- End piece between a press ram and its exchangeable tools.
- Ram, above: 140 outside, 80 bore, with six M12 threads, 28 deep, on a 110 circle in its end face.
- Tools, below: a 50 mm spigot, 20 long, in an H7 bore, and six M12 screws on a 110 circle.
- Changing a tool must not disturb the joint to the ram.
- It pushes with 200 kN, and carries 130 kg of tool when the ram hangs still.
- It should not stand out beyond the ram's outside.
- Dry, indoors; tools are changed often. 12 a year.

Both bolt patterns share one 110 circle, so I turn them 30° apart. Neighbouring holes are then 28.5 mm apart, which leaves 12.5 mm between a 20 mm counterbore and an M12 thread. The screws to the ram sit in 13 mm deep counterbores, below the tool's face, and stay tight when a tool comes off.

The body is 139 mm across and 50 mm thick. At the ram's end face, less bore, chamfers and screw holes, about 8,700 mm² carry 200 kN, or 23 MPa. Stress is not the issue; worn threads are. So it is 42CrMo4, with tool threads 25 mm deep, two diameters.

The tool's bore is 50 mm, 25 deep, which clears its 20 mm spigot. On top a 79.5 mm spigot, 10 high, enters the ram's bore loosely, so the nose is set true before tightening. It is turned, drilled on the mill and blackened.

CAD program (CadQuery, mm):

```python
"""Ram nose."""

import cadquery as cq

EDGE = 1  # lead-in chamfer on every outer corner

CLEARANCE = {3: 3.4, 4: 4.5, 5: 5.5, 6: 6.6, 8: 9, 10: 11, 12: 13.5, 16: 17.5, 20: 22}
COUNTERBORE = {8: 15, 10: 18, 12: 20, 16: 26, 20: 33}

RAM_D = 140
RAM_BORE = 80
RAM_PCD = 110
NOSE_D, NOSE_L, TOOL_PILOT = RAM_D - 1, 50, 50  # tool face: 50 H7 bore, six M12

nose_r = NOSE_D / 2
spigot_r = (RAM_BORE - 0.5) / 2
pilot_r = TOOL_PILOT / 2
top = NOSE_L + 10

section = [
    (nose_r - EDGE, 0),
    (nose_r, EDGE),
    (nose_r, NOSE_L - EDGE),
    (nose_r - EDGE, NOSE_L),
    (spigot_r, NOSE_L),
    (spigot_r, top - EDGE),
    (spigot_r - EDGE, top),
    (0, top),
    (0, 25),
    (pilot_r, 25),
    (pilot_r, EDGE),
    (pilot_r + EDGE, 0),
]

result = (
    cq.Workplane("XZ")
    .polyline(section)
    .close()
    .revolve(360, (0, 0), (0, 1))
    .faces("<Z")
    .workplane()
    .polarArray(RAM_PCD / 2, 0, 360, 6)
    .cboreHole(CLEARANCE[12], COUNTERBORE[12], 12 + 1)
    .faces("<Z")
    .workplane()
    .polarArray(RAM_PCD / 2, 30, 360, 6)
    .hole(12, 25)  # a tapped one is drawn at its major diameter
)
```
